Design the shaft of a 1.2 kW servo motor: 3,000 rpm, 12 N m peak, 20,000 a year. Zero is the motor's mounting face; plus is rearward.

- Gearbox: 19 h6 from −48, a 6 x 6 x 32 key centred at −28, M6 end thread 16 deep. It loads the shaft with 560 N radially at the key and 185 N inward.
- Lip seal: for 20 mm, from −4 to 3.
- Front bearing: bore 20, from 8 to 22, pressed on from the front. It holds the shaft both ways.
- Rotor core: bore 25, from 40 to 100, pressed on from the rear, with a 5 mm ring at each end. Tongues 3.9 wide reach in to 11.3 from the axis.
- Rear bearing: bore 17, from 121.6 to 133.6. Behind it the shaft passes a 16 mm hole.
- Encoder: taper 1:10, 9 mm across at 141.5 and 10 long, drawn on by a central M4 screw.

Bending decides the front end. It peaks at the front bearing's middle with 560 × 0.043 = 24 N m. Even on the 19 mm of the circlip groove, that would be 36 MPa before stress concentration. C45 takes that easily and can be hardened locally under the seal. The shaft is turned from bar, milled and ground between centres.

Diameters rise from both ends to a 31 mm collar at 32 to 35, so each part goes on from its own side. The collar takes the core's pressing force.

The front bearing sits between a 26 mm shoulder and a circlip groove, which holds the shaft both ways. The seal's track is 0.04 under 20, so the bearing slides over it without scoring it. Behind the rear seat a 14 mm neck leads to the taper.

The bearing and core seats end in reliefs 0.25 deep, so the grinding wheel can run out. A 4 mm keyway takes the core's tongues and runs out at the rear, where the sheets go on.

The model, in OpenSCAD:

```openscad
// Shaft.

$fn = 96;
eps = 0.01;

LEAD_IN = 0.5;
PITCH = [[2.5, 0.45], [3, 0.5], [4, 0.7], [5, 0.8], [6, 1]];
FRONT_BEARING = [20, 47, 14];  // 6204
FRONT_BEARING_AT = 8;
REAR_BEARING = [17, 40, 12];  // 6203
SEAL = [20, 35, 7];  // DIN 3760 AS
WAVE_HIGH = 1.9;
SHIM = [28, 39.8, 0.5];  // DIN 988
FRONT_CIRCLIP = [1.2, 4, 2.6, 2, 4, 19, 3.6, 1.3];
FLANGE_THICK = 12;
PILOT_HIGH = 4;
RETAINER_AT = FRONT_BEARING_AT + FRONT_BEARING[2];
HOUSING_LONG = 123;
HOUSING_END_AT = FLANGE_THICK + HOUSING_LONG;
REAR_FLOOR = 1;
REAR_BEARING_AT = HOUSING_END_AT + REAR_FLOOR - SHIM[2] - WAVE_HIGH - REAR_BEARING[2];
SHEET = 0.5;
SHEETS = 120;
STACK_AT = 40;
STACK = SHEET * SHEETS;
STACK_END_AT = STACK_AT + STACK;
CORE_BORE = 25;
CORE_FIT = 0.03;
CORE_WAY_WIDE = 4;
CORE_WAY_FLOOR = 11.1;
BALANCE_THICK = 5;
SHAFT_D = 19;  // 19 h6
SHAFT_OUT = 48;
SHAFT_STEP_AT = -5.5;
SHAFT_CHAMFER = 0.6;
END_THREAD = 6;
END_THREAD_DEEP = 16;
KEY = [32, 6, 6];  // DIN 6885 A
KEY_AT = -28;
KEYWAY_DEEP = 3.5;
KEY_FIT = 0.03;  // keyway P9
SEAT_FIT = 0.01;  // k5
TRACK_PLAY = 0.04;  // the bearing slides over the seal's track without scoring it
SHOULDER_D = 26;
COLLAR_D = 31;
COLLAR_LONG = 3;
REAR_SHOULDER_D = 22;
NECK_D = 14;
RELIEF_WIDE = 1.3;  // grinding reliefs
RELIEF_DEEP = 0.25;
TAPER_D = 9;  // encoder seat 9 mm, 1:10
TAPER_AT = 141.5;
TAPER_LONG = 10;
TAPER = 1 / 10;
TAIL_THREAD = 4;
TAIL_THREAD_DEEP = 10;

function slope(height, angle) = height * tan(angle);

// A blunt cone for the centres: of that diameter at z = 0, and thinner toward z = -deep.
module pin(diameter, deep, angle) {
    translate([0, 0, -deep])
        cylinder(h = deep + eps, r1 = diameter / 2 - slope(deep, angle), r2 = diameter / 2 + slope(eps, angle));
}

function drilled_depth(thread, deep) = deep + 2.5 * lookup(thread, PITCH);

// A blind tapped hole from z = 0 down: the thread, the drilled run-out and the drill's point.
module tapped(thread, deep) {
    core = (thread - lookup(thread, PITCH)) / 2;
    bottom = -drilled_depth(thread, deep);
    rotate_extrude()
        polygon([
            [0, eps], [thread / 2, eps], [thread / 2, -deep], [core, -deep],
            [core, bottom], [0, bottom - slope(core, 20)]
        ]);
}

COLLAR_END_AT = STACK_AT - BALANCE_THICK;
CORE_SEAT_END_AT = STACK_END_AT + BALANCE_THICK + 1;
REAR_SEAT_END_AT = REAR_BEARING_AT + REAR_BEARING[2] + 1;
TAIL_END_AT = TAPER_AT + TAPER_LONG;
NECK_END_AT = TAPER_AT - 1.5;
OUTPUT_R = (SHAFT_D - SEAT_FIT) / 2;
TRACK_R = (SEAL[0] - TRACK_PLAY) / 2;
FRONT_SEAT_R = (FRONT_BEARING[0] + SEAT_FIT) / 2;
CORE_SEAT_R = (CORE_BORE + CORE_FIT) / 2;
REAR_SEAT_R = (REAR_BEARING[0] + SEAT_FIT) / 2;

function taper_radius(at) = (TAPER_D - (at - TAPER_AT) * TAPER) / 2;

// From the output end to the collar.
SHAFT_FRONT = [
    [OUTPUT_R - SHAFT_CHAMFER, -SHAFT_OUT],
    [OUTPUT_R, SHAFT_CHAMFER - SHAFT_OUT],
    [OUTPUT_R, SHAFT_STEP_AT],
    [TRACK_R, -PILOT_HIGH],
    [TRACK_R, FRONT_BEARING_AT - FRONT_CIRCLIP[7]],
    [FRONT_SEAT_R, FRONT_BEARING_AT],
    [FRONT_SEAT_R, RETAINER_AT],
    [SHOULDER_D / 2 - 0.3, RETAINER_AT],
    [SHOULDER_D / 2, RETAINER_AT + 0.3],
    [SHOULDER_D / 2, COLLAR_END_AT - COLLAR_LONG],
    [COLLAR_D / 2 - 0.3, COLLAR_END_AT - COLLAR_LONG],
    [COLLAR_D / 2, COLLAR_END_AT - COLLAR_LONG + 0.3],
    [COLLAR_D / 2, COLLAR_END_AT]
];

// From the collar to the tail.
SHAFT_REAR = [
    [CORE_SEAT_R, COLLAR_END_AT],
    [CORE_SEAT_R, CORE_SEAT_END_AT - 1],
    [CORE_SEAT_R - LEAD_IN, CORE_SEAT_END_AT],
    [REAR_SHOULDER_D / 2, CORE_SEAT_END_AT],
    [REAR_SHOULDER_D / 2, REAR_BEARING_AT - 0.3],
    [REAR_SHOULDER_D / 2 - 0.3, REAR_BEARING_AT],
    [REAR_SEAT_R, REAR_BEARING_AT],
    [REAR_SEAT_R, REAR_SEAT_END_AT - 1],
    [REAR_SEAT_R - LEAD_IN, REAR_SEAT_END_AT],
    [NECK_D / 2, REAR_SEAT_END_AT],
    [NECK_D / 2, NECK_END_AT - 0.3],
    [NECK_D / 2 - 0.3, NECK_END_AT],
    [taper_radius(NECK_END_AT), NECK_END_AT],
    [taper_radius(TAIL_END_AT - 0.3), TAIL_END_AT - 0.3],
    [taper_radius(TAIL_END_AT) - 0.3, TAIL_END_AT]
];

// Each groove: root radius, start, end.
FRONT_GROOVES = [
    [FRONT_CIRCLIP[5] / 2, FRONT_BEARING_AT - FRONT_CIRCLIP[7], FRONT_BEARING_AT],
    [FRONT_SEAT_R - RELIEF_DEEP, RETAINER_AT - RELIEF_WIDE, RETAINER_AT]
];
REAR_GROOVES = [
    [REAR_SEAT_R - RELIEF_DEEP, REAR_BEARING_AT, REAR_BEARING_AT + RELIEF_WIDE],
    [CORE_SEAT_R - RELIEF_DEEP, COLLAR_END_AT, COLLAR_END_AT + RELIEF_WIDE]
];
// Each keyway: middle, length, width, height of the floor above the axis.
KEYWAYS = [
    [KEY_AT, KEY[0], KEY[1] - KEY_FIT, SHAFT_D / 2 - KEYWAY_DEEP],
    [STACK_AT + STACK / 2 + 3, STACK + 12, CORE_WAY_WIDE, CORE_WAY_FLOOR]
];
END_CENTRE_D = 7.5;  // 60 degree centres, narrower at the mouth than DIN 332 D
TAIL_CENTRE_D = 5;

module half_section() {
    difference() {
        polygon(concat([[0, -SHAFT_OUT]], SHAFT_FRONT, SHAFT_REAR, [[0, TAIL_END_AT]]));
        for (groove = concat(FRONT_GROOVES, REAR_GROOVES)) {
            root = groove[0];
            polygon([[root, groove[1]], [root + 1, groove[1]], [root + 1, groove[2]], [root, groove[2]]]);
        }
    }
}

module centred_thread(thread, deep, centre) {
    tapped(thread, deep);
    pin(centre, centre / 2, 30);
}

module keyway(middle, long, wide, bottom) {
    translate([bottom, 0, middle])
        rotate([90, 0, 90])
            linear_extrude(height = wide)
                hull()
                    for (side = [-1, 1])
                        translate([0, side * (long - wide) / 2])
                            circle(d = wide);
}

module shaft() {
    difference() {
        rotate_extrude() half_section();
        translate([0, 0, -SHAFT_OUT])
            rotate([180, 0, 0])
                centred_thread(END_THREAD, END_THREAD_DEEP, END_CENTRE_D);
        translate([0, 0, TAIL_END_AT])
            centred_thread(TAIL_THREAD, TAIL_THREAD_DEEP, TAIL_CENTRE_D);
        for (way = KEYWAYS)
            keyway(way[0], way[1], way[2], way[3]);
    }
}

shaft();
```
